Design the worm for a pad drive in a window robot. Positions run along its axis, from the point where it passes the wheel's axis.

- It drives an acetal wheel of 46 teeth, module 1, pressure angle 20°, right-handed helix 7.5°, pitch radius 23.2 mm and face 8 mm, whose axis is 27 mm away. One turn moves it by one tooth.
- Two ball bearings 684 ZZ (4 × 9 × 4 mm) carry it, centred at −16 and +13.5. The housing holds the one at −16 in both directions; the other may float.
- A plastic spur gear drives it, with a bore of 3.47 mm from +15.9 to +20.4.
- The room round it has a radius of 5.8 mm and ends at −21.
- Thrust reaches 78 N, either way, at up to 3,200 rpm in grease.
- 100,000 a year, with no adjustment of the mesh.

The mesh can't be adjusted, so thread and journals have to be concentric as made. Turned from C360 brass, the gear seat, thread and both journals come off one chucking. Brass also leads heat away from the acetal teeth.

The centre distance leaves 27 − 23.2 = 3.8 mm for the worm's pitch radius. With a lead of 3.17 mm that makes a lead angle of about 7.5°, as the wheel asks. The thread is 9.6 mm over its tips, 5.1 mm at the root and 16 mm long, twice the wheel's face.

Thrust comes both ways, and only the bearing at −16 may take it. That bearing sits between a 5 mm shoulder and a groove for an E-clip. The other one has a shoulder on one side only.

Diameters step down from the journal, at 4.006 mm, to the gear's seat at 3.5 mm, so the front bearing slides over the seat before it is pressed home. The seat is knurled to drive the gear.

The model, in build123d:

```python
"""Worm. Single start, right-handed, between its own two bearings; z runs along its axis, from the point where it passes the wheel's axis."""

import math
from build123d import *

MODULE = 1
TEETH = 46
HELIX = 7.5
PRESSURE_ANGLE = 20
WORM_X = 27
LEAD = math.pi * MODULE / math.cos(math.radians(HELIX))
GEAR_R = TEETH * LEAD / (2 * math.pi)
WORM_TIP, WORM_ROOT = 2 * (WORM_X - GEAR_R + MODULE), 2 * (WORM_X - GEAR_R - 1.25 * MODULE)
WORM_HALF, WORM_NECK_D, WORM_END = 8, 5, -20
SPUR_Y, SPUR_HUB_Y, SPUR_SEAT = (16.6, 20.4), 15.9, 3.5
BEARING_D = 4
BEARING_W = 4
TAIL_Y = -16
FRONT_Y = 13.5
BEARING_FIT = 0.006  # k5
CLIP_D, CLIP_T = 3.2, 0.6  # E-clip DIN 6799
CUT = Mode.SUBTRACT


def tan(degrees):
    return math.tan(math.radians(degrees))


def lathe(*points, mode=Mode.ADD):
    """Revolves a profile of (radius, z) about Z."""
    with BuildSketch(Plane.XZ) as profile:
        with BuildLine():
            Polyline(*points, close=True)
        make_face()
    revolve(profile.sketch, Axis.Z, mode=mode)


CLIP_Y = TAIL_Y - BEARING_W / 2
GROOVE_FLOOR = LEAD / 2 - 2.5 * MODULE * tan(PRESSURE_ANGLE)


def worm_front():
    """Radius and length, from the knurled seat of the spur gear to the start of the thread."""
    seat, journal, neck, shoulder = SPUR_SEAT / 2, (BEARING_D + BEARING_FIT) / 2, WORM_NECK_D / 2, FRONT_Y - BEARING_W / 2
    return [(seat - 0.3, SPUR_Y[1]), (seat, SPUR_Y[1] - 0.3), (seat, SPUR_HUB_Y), (journal, SPUR_HUB_Y - 0.3), (journal, shoulder),
            (neck, shoulder), (neck, WORM_HALF), (WORM_TIP / 2, WORM_HALF)]


tip, root, neck, tail = WORM_TIP / 2, WORM_ROOT / 2, WORM_NECK_D / 2, (BEARING_D + BEARING_FIT) / 2
with BuildPart() as worm:
    lathe((0, WORM_END), (tail - 0.3, WORM_END), (tail, WORM_END + 0.3), (tail, CLIP_Y - CLIP_T - 0.05), (CLIP_D / 2, CLIP_Y - CLIP_T - 0.05),
          (CLIP_D / 2, CLIP_Y), (tail, CLIP_Y), (tail, CLIP_Y + BEARING_W), (neck, CLIP_Y + BEARING_W), (neck, -WORM_HALF), (tip, -WORM_HALF),
          *worm_front()[::-1], (0, SPUR_Y[1]))
    mouth = GROOVE_FLOOR / 2 + (tip + 0.1 - root) * tan(PRESSURE_ANGLE)
    section = Face(Wire.make_polygon([(root, 0, -GROOVE_FLOOR / 2), (tip + 0.1, 0, -mouth), (tip + 0.1, 0, mouth), (root, 0, GROOVE_FLOOR / 2)]))
    turn = Solid.sweep(section, Edge.make_helix(LEAD, LEAD, root), is_frenet=True)
    for k in range(-3, 3):
        add(Pos(0, 0, k * LEAD) * turn, mode=CUT)

result = worm.part
```
